A carbon propeller is held to its motor by two screws. This part lies on top of the hub and spreads their pressure.

Measured from the hub's upper face, on the motor's axis:

- Hub: 21 mm across and 4.5 mm thick. The blade roots leave a 23 mm circle free above it.
- Motor shaft: 4 mm, standing 1.9 mm above the hub.
- Screws: two M3 x 12 button heads, 5.7 mm across, 6 mm either side of the axis. The motor's threads below the hub are 6 mm deep.
- Load: 25 N of lift and 0.5 N m of torque.
- It spins at up to 8,400 rpm, so it must not upset the balance.
- Users remove it often, outdoors. 1,200 are needed a year.

A part that spins at 8,400 rpm should be round, so this is a disc turned from 6061-T6 bar, with two screw holes opposite each other.

Its diameter is 22 mm: it covers the 21 mm hub and stays inside the 23 mm circle between the blade roots. At 2.5 mm thick it stands above the shaft's 1.9 mm tip. An M3 x 12 screw then enters the motor by 12 - 2.5 - 4.5 = 5 mm, within its 6 mm thread.

The 4.2 mm bore clears the shaft, so the disc seats on the hub alone. The bevel on the upper edge starts at a radius of 9.5 mm. The screw heads reach 8.85 mm, so they sit on flat metal. Torque loads each screw with 0.5 / 0.012 = 42 N sideways.

The part in FreeCAD (millimetres):

```python
"""Propeller cap."""

import FreeCAD as App
import Part
from FreeCAD import Vector

CLEAR = {2: 2.2, 3: 3.2}  # close clearance holes
PROP_SCREW = 6
PROP_CAP_D, PROP_CAP_T, PROP_CAP_BORE = 22, 2.5, 4.2


def section(*points):
    """Half the section of a round piece, from (radius, height) points."""
    corners = [Vector(r, 0, z) for r, z in points]
    return Part.Face(Part.makePolygon(corners + corners[:1]))


PROP_CAP_PROFILE = [(PROP_CAP_D / 2, 0), (PROP_CAP_D / 2, PROP_CAP_T - 1), (PROP_CAP_D / 2 - 1.5, PROP_CAP_T)]

cap = section((0, 0), *PROP_CAP_PROFILE, (0, PROP_CAP_T)).revolve(Vector(0, 0, 0), Vector(0, 0, 1), 360)
cap = cap.cut(Part.makeCylinder(PROP_CAP_BORE / 2, PROP_CAP_T + 2, Vector(0, 0, -1)))
for x in (PROP_SCREW, -PROP_SCREW):
    cap = cap.cut(Part.makeCylinder(CLEAR[3] / 2, PROP_CAP_T + 2, Vector(x, 0, -1)))

result = cap.removeSplitter()
Part.show(result)
```
